- Holds an underwater lamp on the vehicle's side and guards its window from walls.
- Datum: lamp axis; z = 0 at the rear of the lamp's barrel, z forward.
- Lamp: 48 mm barrel to z = 66, with a 50 mm shoulder just behind z = 0. It enters from behind. Two M3 threads face away from the hull at z = 28 and 41, for countersunk screws.
- Window: 39.85 mm across, flush with the lamp's front. It must be kept from falling out when dry.
- Hull side: a cradle of 56 mm diameter, z = 1 to 35. A lead tube enters through it at z = 18, 16.8 mm over its O-ring.
- The lamp weighs 0.3 kg and carries its own water pressure.
- Salt water, scraping contact on the outer side. 120 a year.

The lamp slides into a turned PVC tube, 56 mm outside to suit the cradle and 48.2 mm inside. PVC can be cemented to a cradle of the same plastic.

At the front a lip 4 mm thick closes the bore to 37 mm. It overlaps the window by 1.4 mm all round and stops the lamp's barrel as well. Two countersunk holes on the outer side fix the lamp. A 17 mm hole on the hull side lets the lead tube's O-ring through unhurt.

The guard is a tongue left standing on the outer side only, 27.5 mm ahead of the lip. It is 7 mm thick, and tapers from 30 mm wide to 14 mm with rounded corners. A push of 100 N at its tip bends the root to 2,750 / 245 = 11 MPa. It shades a strip of the beam on that side, the price of the guard. The tongue is turned as a full ring and then milled away to shape.

The model, in FreeCAD:

```python
"""Lamp shroud."""

import FreeCAD as App
import Part
from FreeCAD import Vector

CLEAR = {2: 2.4, 3: 3.4, 4: 4.5, 5: 5.5, 6: 6.6}
SINK = {3: 6.72, 4: 8.96}                           # ISO 10642 heads

PORT_D = 16
PORT_PASS_D = PORT_D + 1                            # an O-ring passes untouched
SHROUD_D = 56
SUNK = 0.2                                          # a countersunk head lies this far under a round face
LAMP_L = 66
LAMP_PORT_Z = 18
SHROUD_L, SHROUD_BORE, SHROUD_LIP_D, HOOD_BORE = 70, 48.2, 37, 42
TONGUE_L, TONGUE_ROOT, TONGUE_TIP, TONGUE_FILLET = 28, 30, 7, 5.5
LAMP_SCREWS = (28, 41)

# The turned piece's outline, up the outside and down the inside: (diameter, z)
SHROUD = [
    (SHROUD_BORE, 0.5), (SHROUD_BORE + 2 * 0.5, 0),
    (SHROUD_D - 2 * 1, 0), (SHROUD_D, 1),
    (SHROUD_D, SHROUD_L + TONGUE_L), (HOOD_BORE, SHROUD_L + TONGUE_L),
    (HOOD_BORE, SHROUD_L),
    (SHROUD_LIP_D + 2 * 1.5, SHROUD_L), (SHROUD_LIP_D, SHROUD_L - 1.5),
    (SHROUD_LIP_D, LAMP_L), (SHROUD_BORE, LAMP_L),
]


def tongue_prism():
    """The shroud's side view, with the tongue that guards the window on the outer side."""
    tip = SHROUD_L + TONGUE_L - 0.5
    half = [(SHROUD_D, 0), (SHROUD_D, SHROUD_L), (TONGUE_ROOT / 2, SHROUD_L), (TONGUE_TIP, tip)]
    outline = half + [(-y, z) for y, z in reversed(half)]
    points = [Vector(-SHROUD_D, y, z) for y, z in outline]
    face = Part.Face(Part.makePolygon(points + points[:1]))
    prism = face.extrude(Vector(2 * SHROUD_D, 0, 0))
    # the edges along X at the tongue's root and tip
    edges = [e for e in prism.Edges
             if abs(e.CenterOfMass.x) < 0.01
             and abs(e.CenterOfMass.y) < TONGUE_ROOT / 2 + 0.01
             and e.CenterOfMass.z > SHROUD_L - 0.01]
    return prism.makeFillet(TONGUE_FILLET, edges)


# The outline lies on the -X side, which keeps the seam off the tongue
points = [Vector(-d / 2, 0, z) for d, z in SHROUD]
profile = Part.Face(Part.makePolygon(points + points[:1]))
shroud = profile.revolve(Vector(0, 0, 0), Vector(0, 0, 1), 360)
shroud = shroud.common(tongue_prism())
shroud = shroud.cut(Part.makeBox(SHROUD_D, 2 * SHROUD_D, TONGUE_L, Vector(-SHROUD_D, -SHROUD_D, SHROUD_L)))
shroud = shroud.removeSplitter()

# Lamp port
shroud = shroud.cut(Part.makeCylinder(PORT_PASS_D / 2, SHROUD_D, Vector(0, 0, LAMP_PORT_Z), Vector(-1, 0, 0)))

# Countersunk lamp screws
sink_r = SINK[3] / 2 + SUNK
for z in LAMP_SCREWS:
    shroud = shroud.cut(Part.makeCylinder(CLEAR[3] / 2, SHROUD_D, Vector(0, 0, z), Vector(1, 0, 0)))
    # a 90 degree cone, carried 0.5 past the round face
    shroud = shroud.cut(Part.makeCone(0, sink_r + 0.5, sink_r + 0.5,
                                      Vector(SHROUD_D / 2 - sink_r, 0, z), Vector(1, 0, 0)))

result = shroud
Part.show(result)
```
